This is the hub of a driven wheel on a palm-sized indoor robot. It joins a rubber tyre to a gearmotor shaft; 2,000 are needed each year.

Take the gearbox face as datum. The shaft is 3 mm in diameter and 9.3 mm long. It is fully round for the first 1 mm, then has a flat, 2.5 mm across, to its end. A boss 3.9 mm in diameter stands 0.6 mm off the face, and the hub must not rub on it.

The wheel's mid-plane must sit 5.2 mm from the face every time, because the robot counts its turns from the distance between its wheels. Nothing may stand out past the shaft's end.

The tyre is 6.6 mm wide and 26.4 mm inside when relaxed, with a central groove 2 mm wide and 27.8 mm in diameter. It should sit slightly stretched and not creep off.

Stall torque is 0.032 N·m. No play is allowed on the shaft.

Position and play on the shaft decide this part. A 6 mm collar extends the bore to 4.2 mm from the mid-plane. Its D-shaped bore stops where the shaft's flat begins, 1 mm from the gearbox face, which fixes the 5.2 mm and clears the boss by 0.4 mm.

I mould it in ABS. The bore is 0.05 mm under the shaft size, and two small ribs, flattened by 0.1 mm, push the shaft against the flat. A 0.6 mm slit from the bore into one window lets the boss spring instead of splitting.

At stall, half the flat carries about 43 N over 1.1 × 7.4 mm, a mean of 5 MPa and about 10 at its edge, low for ABS.

The rim is 27 mm with a 28.4 mm bead, so the tyre is stretched by 0.6 mm and locked sideways. The mould parts at the bead's middle, with 1° of draft each way. Three 3 mm spokes join rim and boss.

The part in CadQuery (millimetres):

```python
"""Wheel hub. Three spokes. Two crush ribs push the shaft against the bore's flat, and a slit into one window lets the bore spring.
A collar on the inner side stops on the end of the shaft's flat, and so sets the track.
The wheel's mid-plane is z = 0 and z points away from the gearbox, whose face lies at z = -5.2. FACE_X and WHEEL_X count from the robot's middle."""

import math
import cadquery as cq

WHEEL_W = 7
FACE_X = 33.2
SHAFT_D = 3
SHAFT_FLAT = 2.5
FLAT_FROM = 1
DRAFT = 1
WHEEL_X = 38.4
RIM_D, BEAD_D, BEAD_W = 27, 28.4, 2
BOSS_D, WINDOW_D, WINDOW_R, SPOKES, SPOKE_W = 8, 21, 2, 3, 3
SLIT_W, HUB_EDGE, BORE_LEAD = 0.6, 0.3, 0.3
COLLAR_D, COLLAR_END = 6, WHEEL_X - FACE_X - FLAT_FROM
HUB_PRESS = 0.05
CRUSH, CRUSH_D, CRUSH_L, CRUSH_ANGLE = 0.1, 0.6, 6, 55  # ribs in the bore, and how far the shaft flattens them


def shaft_section(less=0):
    """The gearmotor's 3 mm D-shaft."""
    flat = SHAFT_D / 2 - SHAFT_FLAT + less / 2
    return (
        cq.Sketch()
        .circle((SHAFT_D - less) / 2)
        .push([(flat - SHAFT_D / 2, 0)])
        .rect(SHAFT_D, SHAFT_D, mode="s")
        .reset()
        .clean()
    )


def rim_section():
    """Half a section through the rim, with the bead that keeps the tyre on."""
    lean = math.tan(math.radians(DRAFT))
    rim, bead = RIM_D / 2, BEAD_D / 2
    half = [(0, WHEEL_W / 2), (rim - lean * (WHEEL_W - BEAD_W) / 2, WHEEL_W / 2), (rim, BEAD_W / 2), (bead - lean * BEAD_W / 2, BEAD_W / 2 - 0.3)]
    return cq.Workplane("XZ").polyline([(r, -z) for r, z in half] + [(bead, 0)] + half[::-1]).close()


windows = (
    cq.Sketch()
    .circle(WINDOW_D / 2)
    .circle(BOSS_D / 2, mode="s")
    .parray(WINDOW_D / 2, 180 / SPOKES, 360, SPOKES)
    .rect(WINDOW_D, SPOKE_W, mode="s")
    .reset()
    .clean()
    .vertices()
    .fillet(WINDOW_R)
    .reset()
)

hub = (
    rim_section()
    .revolve(360, (0, 0, 0), (0, 1, 0))
    .cut(cq.Workplane().placeSketch(windows).extrude(WHEEL_W / 2, both=True, taper=-DRAFT))
    .faces("|Z")
    .edges()
    .fillet(HUB_EDGE)
)

collar = cq.Workplane().circle(COLLAR_D / 2).extrude(-COLLAR_END)
bore = cq.Workplane(origin=(0, 0, -COLLAR_END)).placeSketch(shaft_section(HUB_PRESS)).extrude(2 * COLLAR_END)
hub = hub.union(collar).cut(bore)

# the bore's edges: all of the outer mouth, and the round part of the inner one
hub = (
    hub.edges(cq.selectors.BoxSelector((-2, -2, -5), (2, 2, 5), boundingbox=True))
    .filter(lambda e: e.geomType() == "CIRCLE" or e.Center().z > WHEEL_W / 2 - 0.1)
    .chamfer(BORE_LEAD)
)

ribs = (
    cq.Workplane()
    .polarArray((SHAFT_D + CRUSH_D) / 2 - CRUSH, -CRUSH_ANGLE, 2 * CRUSH_ANGLE, 2)
    .circle(CRUSH_D / 2)
    .extrude(CRUSH_L / 2, both=True)
)
slit = cq.Workplane().box(BOSS_D / 2 + 1, SLIT_W, 2 * COLLAR_END, centered=(False, True, True))

result = hub.union(ribs).cut(slit)
```
